A walk-behind harvester rests its front on a ground roller, hung from a hand lever on each side. This member carries one lever's pivot and ties it back to the frame. Distances run along the member from the pivot axis.

- An index plate lies on the outer side. It is held by an M10 bolt on the pivot axis and an M8 bolt 45 mm ahead.
- A 30 mm square cross tube butts against the inner side, centred 296 mm behind.
- A 6 mm frame plate lies against the inner side from 672 mm behind.
- A leg stands 779 mm behind; end before it.
- Roller and hand lever together put up to 200 N m into the member at the pivot.
- Both bolts must stay tight under reversing load.
- The frame is welded aluminium, used on wet soil.
- 50 a year.

The member joins a welded aluminium frame and needs flat sides for a plate, a tube and an index plate. Square 6061-T6 tube, 30 x 30 x 2 mm, gives all of them and only needs sawing and drilling.

It is 810 mm long: 70 mm ahead of the pivot, which takes in the front bolt, and 740 mm behind. That leaves 68 mm lying on the frame plate for its weld and 39 mm to the leg.

At the pivot, 200,000 N mm over about 1,900 mm³ gives 105 MPa. Plain metal stands 240 MPa, but beside a weld only about 115, so the margin there is small. The bolt holes lie at mid height, where bending stress is least.

A bolt drawn tight across a hollow tube would crush it. So the outer wall is opened to 16.25 and 12.2 mm for welded sleeves that bear on the inner wall, which has only 11 and 9 mm holes.

The part in CadQuery (millimetres):

```python
"""Lower tube. Z runs rearward from its front end, so the pivot axis is at z = 70; +X is the outer side."""

import cadquery as cq

CLEAR = {3: 3.4, 4: 4.5, 5: 5.5, 6: 6.6, 8: 9, 10: 11}
SLEEVES = {6: (10, 10.2), 8: (12, 12.2), 10: (16, 16.25)}  # crush sleeves by bolt: outside, hole in the tube
TUBE, TUBE_WALL = 30, 2
LOWER_FROM = -70
LOWER_TO = 740
INDEX_BOLT_AT = -45


def sleeve_holes(places, size, way):
    """Bolt holes across a tube; the wall toward way (1 or -1 along X) is opened for a crush sleeve."""
    across = cq.Workplane("YZ").pushPoints(places)
    bolts = across.circle(CLEAR[size] / 2).extrude(TUBE, both=True)
    sleeves = cq.Workplane("YZ").pushPoints(places).circle(SLEEVES[size][1] / 2).extrude(way * TUBE)
    return bolts.union(sleeves)


def box_tube(width, height, wall, length):
    return (
        cq.Workplane("XY")
        .rect(width, height)
        .rect(width - 2 * wall, height - 2 * wall)
        .extrude(length)
    )


result = (
    box_tube(TUBE, TUBE, TUBE_WALL, LOWER_TO - LOWER_FROM)
    .cut(sleeve_holes([(0, -LOWER_FROM)], 10, 1))
    .cut(sleeve_holes([(0, INDEX_BOLT_AT - LOWER_FROM)], 8, 1))
)
```
